- Job: closes the underside of a small suction fan and carries it on four rubber grommets.
- Datum: fan axis, mm.
- Grommets at (33, 30.5), (-39.5, 22), (-33, -30.5) and (39.5, -22). They fit an 8 mm hole in a 1.5 mm panel; flanges are 12 across.
- Fan housing above, 76 across. It meets the base at radius 34.4: 2.2 mm screws at 15° and 195°, pegs of 2.1 at 105° and 285°.
- The impeller's inlet tube, 26.3 across, turns at 21,000 rpm through the middle. Its flat shroud turns 0.6 above the base's upper face.
- Below, a foam ring of 33 x 47 seals against the base.
- Damp air at 3 kPa of suction.
- 30,000 a year; the press gives 45 tonnes.

A shroud spinning 0.6 mm away asks for a plate that is flat and stays flat. Steel is about ninety times as stiff as ABS at the same thickness, and the grommets fix that thickness at 1.5 mm. Galvanised DX51D suits the damp air, though its cut edges stay bare.

The outline is the housing's 76 mm circle with four feet, each 12.6 mm wide to back a 12 mm grommet flange. That leaves 2.3 mm of steel beside each 8 mm hole. Inside corners have R2. The middle hole is 27.4 mm, which clears the inlet tube by about 0.55 mm all round and lets little air back.

There are no bends, so one stroke of a compound die cuts outline and holes together and keeps them in line. About 540 mm of edge x 1.5 mm x 320 MPa is 260 kN, well inside 45 tonnes.

The model, in CadQuery:

```python
"""Fan base."""

import math
import cadquery as cq

CLEAR_22 = 2.4
FAN_FEET = [(33, 30.5), (-39.5, 22), (-33, -30.5), (39.5, -22)]
FAN_D = 76
FAN_BASE_T = 1.5
IMPELLER_EYE = 24
FAN_POSTS = [(34.4 * math.cos(math.radians(a)), 34.4 * math.sin(math.radians(a))) for a in (15, 195, 105, 285)]  # two screws, two pegs

FAN_BASE_HOLES = [((0, 0), IMPELLER_EYE + 3.4)] + [(at, 8) for at in FAN_FEET] + [(at, CLEAR_22) for at in FAN_POSTS]


def on_rim(edge):
    c = edge.Center()
    return abs(math.hypot(c.x, c.y) - FAN_D / 2) < 0.01 and abs(c.y) > 1


base = cq.Workplane("XY").circle(FAN_D / 2).extrude(FAN_BASE_T)
for x, y in FAN_FEET:
    arm = (
        cq.Workplane("XY")
        .center(x / 2, y / 2)
        .slot2D(math.hypot(x, y) + 12.6, 12.6, math.degrees(math.atan2(y, x)))
        .extrude(FAN_BASE_T)
    )
    base = base.union(arm)
base = base.edges("|Z").filter(on_rim).fillet(2)

for at, d in FAN_BASE_HOLES:
    base = base.faces(">Z").workplane(origin=(0, 0, FAN_BASE_T)).pushPoints([at]).hole(d)

result = base
```
